A rigid clear cylinder is held against a man's body by vacuum, and needs a soft entry that seals on the skin. The cylinder's rim carries a bead 66 mm across and 4 mm high; above it the outside is 63.5 mm, and the bore is 57.6 mm, both narrowing with 1° of draft. The pump's limiter opens at 42 kPa, and its seals are sized for 50 kPa, at which the atmosphere presses the rim onto the body with about 130 N. The entry must open for a man up to 45 mm across, stay on the cylinder in use, and come off by hand for washing. Yearly need: 50,000.

With 130 N on the skin, the rim needs a cushion, so I put a rounded foot 4 mm thick beneath it. The part is one TPE moulding, soft enough to stretch over the bead and to be stripped from its core.

The collar is 71 mm across and 14 mm high. It is 0.7 mm a side smaller than the cylinder above the bead, so it grips the wall while its groove holds the bead.

Inside, a 2 mm bell narrows to 28.6 mm outside and rises 63 mm above the rim. Left closed it couldn't admit anyone, so two crossed slits, 1.5 mm wide, run down 27 mm from its tip and make four flaps. Below them the ring stays whole to seal, and must stretch by about two thirds for the largest user. Two slides form the collar's outside and open first, which leaves the collar free to stretch off the ring that forms its groove.

The part in FreeCAD (millimetres):

```python
"""Sleeve."""

import FreeCAD as App
import Part
from FreeCAD import Vector
from math import radians, sqrt, tan

DRAFT = 1
SLOPE = tan(radians(DRAFT))
RIM_Z = 4
TUBE_R = 31.8
TUBE_WALL = 3
BEAD_R, BEAD_H = 33, 4  # rim bead
COLLAR_R, COLLAR_H = 35.5, 14
BELL_R, BELL_H, BELL_WALL = 14.3, 63, 2
SLIT_W, SLIT_DEPTH, SLIT_TURN = 1.5, 27, 50  # two slits, crosswise, as wide as the mould's blades
COLLAR_GRIP = 0.7  # on the cylinder, a side

UP = Vector(0, 0, 1)


def tube_r(z):
    return TUBE_R - z * SLOPE


def polyline(points):
    return Part.makePolygon([Vector(x, 0, z) for x, z in points]).Edges


def spline(points):
    """A curve through the points, upright at both ends."""
    curve = Part.BSplineCurve()
    curve.interpolate(
        Points=[Vector(x, 0, z) for x, z in points],
        InitialTangent=UP,
        FinalTangent=UP,
    )
    return curve.toShape()


def arc(*points):
    return Part.Arc(*[Vector(x, 0, z) for x, z in points]).toShape()


def revolve(edges):
    return Part.Face(Part.Wire(edges)).revolve(Vector(0, 0, 0), UP, 360)


def make_bell(wall=0):
    """The sleeve's bell; with a wall, the room inside it."""
    r, foot = BELL_R - wall, tube_r(11) - TUBE_WALL - wall
    edges = polyline([
        (0, BELL_H - wall),
        (0, -RIM_Z),
        (TUBE_R - TUBE_WALL - wall, -RIM_Z),
        (TUBE_R - TUBE_WALL - wall, 0),
        (foot, 11),
    ])
    edges.append(spline([
        (foot, 11),
        (23.5 - 0.7 * wall, 21 - 0.7 * wall),
        (17.2 - wall, 31 - 0.4 * wall),
        (r, BELL_H - BELL_R),
    ]))
    edges.append(arc(
        (r, BELL_H - BELL_R),
        (r * sqrt(0.5), BELL_H - BELL_R + r * sqrt(0.5)),
        (0, BELL_H - wall),
    ))
    return revolve(edges)


lining, grip = TUBE_R - TUBE_WALL, tube_r(COLLAR_H) - COLLAR_GRIP
edges = polyline([
    (COLLAR_R - 2.5, COLLAR_H),
    (grip, COLLAR_H),
    (tube_r(BEAD_H) - COLLAR_GRIP, BEAD_H),
    (BEAD_R, BEAD_H - 1),
    (BEAD_R, 0),
    (lining - 1, 0),
    (lining - 1, -RIM_Z),
    (COLLAR_R - 4, -RIM_Z),
])
edges.append(arc(
    (COLLAR_R - 4, -RIM_Z),
    (COLLAR_R - 4 + 4 * sqrt(0.5), -4 * sqrt(0.5)),
    (COLLAR_R, 0),
))
edges.append(spline([
    (COLLAR_R, 0),
    (COLLAR_R - 1.2, 9),
    (COLLAR_R - 1, COLLAR_H - 1.5),
]))
edges.append(arc(
    (COLLAR_R - 1, COLLAR_H - 1.5),
    (COLLAR_R - 2.5 + 1.5 * sqrt(0.5), COLLAR_H - 1.5 + 1.5 * sqrt(0.5)),
    (COLLAR_R - 2.5, COLLAR_H),
))
sleeve = revolve(edges).fuse(make_bell()).cut(make_bell(BELL_WALL)).removeSplitter()

bottom = min(sleeve.Faces, key=lambda face: face.CenterOfMass.z)
mouth = min(bottom.Edges, key=lambda edge: edge.Curve.Radius)
sleeve = sleeve.makeFillet(2.5, [mouth])

slit_r = SLIT_W / 2
slit_z = BELL_H - SLIT_DEPTH + slit_r
edges = polyline([
    (-slit_r, slit_z),
    (-slit_r, BELL_H + SLIT_W),
    (slit_r, BELL_H + SLIT_W),
    (slit_r, slit_z),
])
edges.append(arc((slit_r, slit_z), (0, slit_z - slit_r), (-slit_r, slit_z)))
slit = Part.Face(Part.Wire(edges)).extrude(Vector(0, 2 * (BELL_R + 4), 0))
slit.translate(Vector(0, -(BELL_R + 4), 0))
for turn in (SLIT_TURN, SLIT_TURN + 90):
    sleeve = sleeve.cut(slit.rotated(Vector(0, 0, 0), UP, turn)).removeSplitter()

result = sleeve
Part.show(result)
```
